On a robotic mower's outer shell, this trim finishes the front left corner of the large top opening and hides the shell's fixing there. An M6 screw with a locking patch and a 12 mm washer passes down through it and through the shell's seat, which lies in a 17 mm well, and may have to hold 55 N when someone lifts the 22 kg mower by its shell. Measured from the screw's axis and the seat's upper face, the shell's skin beside the screw climbs from 1 mm up at 10 mm outboard to 15 mm up at 12 mm inboard, and the opening's edge runs 18 mm inboard and 85 mm ahead, with a round corner between; the trim lives in sun and rain, and 2,000 are needed a year.

Sun and rain decide the material: ASA keeps its colour and toughness outdoors. The curved form suits moulding.

The horn is a hollow cap with 2.5 mm walls that follows the opening's round corner for about 165 mm fore and aft. It stays about 2 mm outside the opening's edge. Its lower edge is cut to the shell's skin, so it beds on the slope and one screw is enough to hold it.

Clamping such a thin cap would crush it. A boss 12 mm across therefore runs down inside, into the shell's well, and stands on the seat, so the screw's force goes straight through it. Lifting the mower adds only 55 N on about 75 mm², or 0.7 MPa. Tightening loads the boss far more: 5 N m, a common torque for M6, would press with about 5,000 / (0.2 × 6) = 4,200 N, or 56 MPa, and crush ASA, which yields at about 45 MPa. The screw must therefore be tightened to only 1 N m above the drag of its locking patch, which gives about 830 N and 11 MPa.

The washer sits in a round well 21.5 mm above the seat, which sinks the washer and about half of the screw's head into the surface. The 7 mm hole leaves some play for the shell's shrinkage.

The model, in CadQuery:

```python
"""Left horn. The origin lies on the ground under the mower's rear axle; x runs to the mower's left, its nose points to -y, and z is up.
The screw's axis is at x = 182, y = -357, and the seat's upper face at z = 275.5."""

import math
import cadquery as cq

STOUT = 3.5
DRAFT = 1
BOW_RINGS = [(70, 0, 260, 260, -569, -40, 160, 60), (216, 0.17, 234, 241, -536, -40, 132, 60), (250, 0.16, 218, 234, -501, -40, 118, 60),
             (258, 0.16, 192, 196, -472, -50, 98, 60), (280, 0.11, 170, 172, -452, -60, 80, 60)]
OPENING = (240, 0, 163, 163, -442, 84, 70, 85)
FRONT_POST = (182, -357, 217)
POST_H = 55
FRONT_SEAT_Z = FRONT_POST[2] + POST_H
HORN_RINGS = [(250, 0.16, 211, 219, -485, -200, 112, 40), (268, 0.16, 207, 215, -481, -200, 110, 40), (287, 0.16, 177, 181, -457, -210, 86, 40)]
HORN_ENDS = [(106, -500), (112, -400), (150, -310), (240, -330), (240, -500)]
HORN_SCREW_Z = 297


def tan(degrees):
    return math.tan(math.radians(degrees))


def quarter(a, b, n, count=8):
    """Points at even steps on a quarter of a full ellipse, from (a, 0) to (0, b), and the step; n = 2 is a plain ellipse."""
    fine = [(a * max(math.cos(t), 0) ** (2 / n), b * math.sin(t) ** (2 / n)) for t in (k * math.pi / 800 for k in range(401))]
    run = [0]
    for p, q in zip(fine, fine[1:]):
        run.append(run[-1] + math.dist(p, q))
    points = [(a, 0)]
    for s in (run[-1] * k / count for k in range(1, count)):
        i = sum(r <= s for r in run) - 1
        points.append(tuple(p + (q - p) * (s - run[i]) / (run[i + 1] - run[i]) for p, q in zip(fine[i], fine[i + 1])))
    return points + [(0, b)], run[-1] / count


def bow(points, start, end, step):
    tangents = [cq.Vector(*v).normalized() * step for v in (start, end)]
    return cq.Edge.makeSpline(points, tangents=tangents, parameters=[float(k) for k in range(len(points))], scale=False)


def ring(z, rise, half_front, half_rear, front, rear, nose, tail, n):
    """A level or tilted outline: a round nose, two straight sides and a round tail."""
    def at(x, y):
        return cq.Vector(x, y, z + rise * (y - front))

    flank, ends = at(half_front, front + nose) - at(half_rear, rear - tail), []
    for way, half, base, depth in ((1, half_front, front + nose, nose), (-1, half_rear, rear - tail, tail)):
        side, step = quarter(half, depth, n)
        points = [at(way * x, base - way * y) for x, y in side] + [at(-way * x, base - way * y) for x, y in side[-2::-1]]
        ends.append(bow(points, (flank.x, way * flank.y, way * flank.z), (flank.x, -way * flank.y, -way * flank.z), step))
    return cq.Wire.assembleEdges([
        ends[0],
        cq.Edge.makeLine(ends[0].endPoint(), ends[1].startPoint()),
        ends[1],
        cq.Edge.makeLine(ends[1].endPoint(), ends[0].startPoint()),
    ])


def mitres(line):
    """For each corner of an open line, the step that moves its stretches 1 to their left."""
    left = [((p[1] - q[1]) / math.dist(p, q), (q[0] - p[0]) / math.dist(p, q)) for p, q in zip(line, line[1:])]
    return [((a[0] + b[0]) / (k := 1 + a[0] * b[0] + a[1] * b[1]), (a[1] + b[1]) / k) for a, b in zip([left[0], *left], [*left, left[-1]])]


def inset(line, w):
    return [(x + w * dx, y + w * dy) for (x, y), (dx, dy) in zip(line, mitres(line))]


def shrunk(corners, w):
    """A closed outline, listed clockwise, drawn in by w."""
    return inset([corners[-1], *corners, corners[0]], -w)[1:-1]


def lofted(*wires):
    return cq.Workplane(obj=cq.Solid.makeLoft(list(wires), True))


def stack(rings, n, w=0.0):
    """The solid through a list of rings, with a crease at each; with w, the room inside a wall of that thickness, open below."""
    flank = [(r[2], r[0] + r[1] * r[6]) for r in rings]
    steps = mitres([*flank, (0, flank[-1][1])])[:-1]
    steps[0] = (steps[0][0], -1)
    return lofted(*[ring(z + w * dz - w * dx * rise, rise, a + w * dx, b + w * dx, front - w * dx, rear + w * dx, nose + w * dx, tail + w * dx, n)
                    for (z, rise, a, b, front, rear, nose, tail), (dx, dz) in zip(rings, steps)])


def outline(z, corners):
    """A closed, level outline at height z."""
    return cq.Wire.makePolygon([cq.Vector(x, y, z) for x, y in corners], close=True)


def cone(at, d, length, draft=DRAFT):
    """A round boss or core pin, d across at its start; it narrows upwards, or widens if the draft is negative."""
    return cq.Workplane(obj=cq.Solid.makeCone(d / 2, d / 2 - length * tan(draft), length, cq.Vector(*at), cq.Vector(0, 0, 1)))


def horn_body(w=0.0):
    ends = lofted(*[outline(z, shrunk(HORN_ENDS, w + g)) for z, g in ((243 - w, -6), (330, 8))])
    z, rise, a, b, front, rear, nose, tail = OPENING
    inner = lofted(*[ring(z + h, rise, a + g, b + g, front - g, rear + g, nose + g, tail + g, 3.2) for h, g in ((-10, w + 1.5), (110, w + 4.5))])
    return stack(HORN_RINGS, 2.75, w).intersect(ends).cut(inner)


def horn_well(w=0.0):
    return cone((*FRONT_POST[:2], HORN_SCREW_Z - w), 14 + 2 * w, 20, -DRAFT)


def make_left_horn():
    foot = (*FRONT_POST[:2], FRONT_SEAT_Z + STOUT)
    return (
        horn_body()
        .cut(horn_body(2.5).cut(horn_well(2.5)))
        .cut(stack(BOW_RINGS, 2.75))
        .union(cone(foot, 12, HORN_SCREW_Z - 1 - foot[2], -0.6))
        .cut(horn_well())
        .cut(cone(foot, 7, 30, 0.5))
    )


result = make_left_horn()
```
